This is the dark grey front of a 24-port patch panel, bolted to 19-inch rack posts by M6 screws on 465.1 x 31.75 mm; it is 482.6 mm wide, at most 44.2 mm high, and passes a 450 mm opening behind its ears. Measured from the middle of its front (x sideways, y back, z up), a zinc-plated jack holder lies behind it with top and bottom faces at z ±19.65, from y 2.3 to 9.8, threaded at y 6.6 for M2.5 x 4 countersunk screws: x ±62.5 and ±187.5 above, 0 and ±205 below. Their 4.7 mm heads, toothed underneath, must lie flush and earth the front; jack noses of 14.5 x 16 mm stand in it at 17.8 mm pitch, undersides at z -8.5, rising 0.9 mm during fitting, and pass on a 50 N plug push, in 50,000 panels a year.

The front needs a dark finish, clear ports and a grip on the holder. I use 1.5 mm DC01 steel from a progressive die, which the volume pays for, then powder coat all over.

Flanges 13 mm deep fold back above and below the holder. Their inner faces leave 0.15 mm a side, and the 0.07 mm coat takes about half. They also stiffen the long face against plug push. They are 441 mm long, so they pass the rack opening, and their ends are lanced from the ears.

The windows are 15 x 17.4 mm, or 14.86 x 17.26 mm coated. That leaves 0.36 mm in width and 0.23 mm over the nose at the top of its swing. The webs between them are 2.8 mm.

Each screw hole is 3.5 mm with a 5.5 mm countersink, which sinks the head and leaves a 0.5 mm land. The screw's teeth cut through the coat, so nothing is masked. The rack slots are 12 x 6.6 mm.

The part in CadQuery (millimetres):

```python
"""Faceplate."""

import cadquery as cq

T = 1.5  # all sheet
BEND_R = 0.8  # inside every bend
FOLD = T + BEND_R
WIDTH, HEIGHT, EAR_R = 482.6, 43.65, 3
RACK_X, RACK_Z = 465.1, 31.75
SLOT_L, SLOT_W = 12, 6.6  # for M6
FLANGE_L, FLANGE_D = 441, 13  # their ends are lanced from the ears
CHANNEL_H = 42.6  # over the flanges
PORTS, PITCH, PORT_R = 24, 17.8, 0.3
WINDOW_W, WINDOW_H = 15, 17.4  # before the coat; a jack's nose rises 0.9 as it is swung in
FIXING_Y = 6.6
UPPER_SCREWS, LOWER_SCREWS = 4, 3  # the rows differ, so that it fits one way up only
FIXINGS = {1: (UPPER_SCREWS, 125), -1: (LOWER_SCREWS, 205)}  # count and pitch in each flange
COUNTERSINK_D, COUNTERSINK_HOLE = 5.5, 3.5  # ISO 15065 for M2.5, so that the head lies flush; the wide hole leaves a land

# A folded channel, from the outside of its web to the tips of its flanges.
inside = (
    cq.Workplane("XY")
    .box(FLANGE_L, FLANGE_D - T, CHANNEL_H - 2 * T, centered=(True, False, True))
    .edges("|X and <Y")
    .fillet(BEND_R)
    .translate((0, T, 0))
)
channel = (
    cq.Workplane("XY")
    .box(FLANGE_L, FLANGE_D, CHANNEL_H, centered=(True, False, True))
    .edges("|X and <Y")
    .fillet(FOLD)
    .cut(inside)
)

bend_z = CHANNEL_H / 2 - FOLD
notch_z = bend_z + FLANGE_D / 2
window = cq.Sketch().rect(WINDOW_W, WINDOW_H).vertices().fillet(PORT_R)

faceplate = (
    cq.Workplane("XZ")
    .rect(WIDTH, HEIGHT)
    .extrude(-T)
    .edges("|Y")
    .fillet(EAR_R)
    .pushPoints([(0, -notch_z), (0, notch_z)])
    .rect(FLANGE_L, FLANGE_D)
    .cutBlind(-T)
    .union(channel)
    .rarray(PITCH, 1, PORTS, 1)
    .placeSketch(window)
    .cutBlind(-T)
    .rarray(RACK_X, RACK_Z, 2, 2)
    .slot2D(SLOT_L, SLOT_W)
    .cutBlind(-T)
)

# The screws' places on the outside of the channel's flanges, the upper row first.
for side, (count, pitch) in FIXINGS.items():
    flange = cq.Plane(origin=(0, FIXING_Y, side * CHANNEL_H / 2), xDir=(1, 0, 0), normal=(0, 0, side))
    faceplate = (
        faceplate.copyWorkplane(cq.Workplane(flange))
        .rarray(pitch, 1, count, 1)
        .cskHole(COUNTERSINK_HOLE, COUNTERSINK_D, 90, depth=T)
    )

result = faceplate
```
